We need a guard over the cooling fan's inlet on a sensor turret that lives on a boat's deck. It must keep fingers and 3 mm wire off the blades and still let the air through. The duct behind the fan has a free area of 707 mm², and the guard should not be tighter than that.

It lies flat on the fan's frame, which is 60 mm square with 4 mm corners and has four 4.3 mm holes on a 50 mm square. Behind those holes are M2.5 threads, whose screws hold fan and guard together. A cover goes over it with a round 60 mm opening, centred on the fan. Behind that opening's lip there is 1.7 mm of depth, over a 60.6 mm square joined with a 64.2 mm circle. Screw heads must not stand proud. Salt spray hits it directly. We build 100 a year.

Direct salt spray and thin webs call for stainless 316. A flat sheet with 139 openings is laser work at this volume.

The sheet is 1.52 mm thick, which fits the 1.7 mm behind the lip. The outline is the fan's 60 mm square joined with a 63.6 mm circle, so the rim reaches 1.8 mm behind the lip all round and no gap shows in the opening.

The holes are 2.4 by 2.5 mm, which stops a 3 mm wire. At a pitch of 4.3 by 5 mm they leave webs of 1.9 and 2.5 mm. Together they open about 800 mm², more than the duct's 707.

The four screw holes are countersunk for M2.5 heads. Round a plain 2.9 mm hole, the cone would leave a land of under 0.2 mm, so each hole is opened to 3.8 mm, which leaves a land of about 0.6 mm under the cone.

CAD program (CadQuery, mm):

```python
"""Grille. Lies on the fan, and is held by the same four screws."""

import math

import cadquery as cq

SUNK_HEAD = 2.24  # ISO 10642 head over thread diameter
VENT_R = 30
GRILLE_R, GRILLE_T, GRILLE_OPEN_R = 31.8, 1.52, 30.4
GRILLE_HOLE = 3.8  # wide, so that its countersink leaves a land
MESH_HOLE, MESH_PITCH = (2.4, 2.5), (4.3, 5)
FAN_W = 60
FAN_CORNER = 4
FAN_PITCH = 50


def grille_outline():
    """The fan's frame, and the rim that lies behind the cover's lip"""
    frame = cq.Workplane("XY").rect(FAN_W, FAN_W).extrude(GRILLE_T).edges("|Z").fillet(FAN_CORNER)
    rim = cq.Workplane("XY").circle(GRILLE_R).extrude(GRILLE_T)
    return frame.union(rim)


columns, rows = (int(VENT_R / pitch + 0.5) for pitch in MESH_PITCH)  # on each side of the middle
holes = [
    (i * MESH_PITCH[0], j * MESH_PITCH[1])
    for i in range(-columns, columns + 1)
    for j in range(-rows, rows + 1)
    if math.hypot(i * MESH_PITCH[0], j * MESH_PITCH[1]) < GRILLE_OPEN_R
]
mesh = (
    cq.Workplane("XY")
    .pushPoints(holes)
    .rect(*MESH_HOLE)
    .extrude(GRILLE_T)
    .intersect(cq.Workplane("XY").circle(GRILLE_OPEN_R).extrude(GRILLE_T))
)

result = (
    grille_outline()
    .cut(mesh)
    .faces(">Z")
    .workplane(origin=(0, 0, 0))
    .rarray(FAN_PITCH, FAN_PITCH, 2, 2)
    .cskHole(GRILLE_HOLE, SUNK_HEAD * 2.5, 90)
)
```
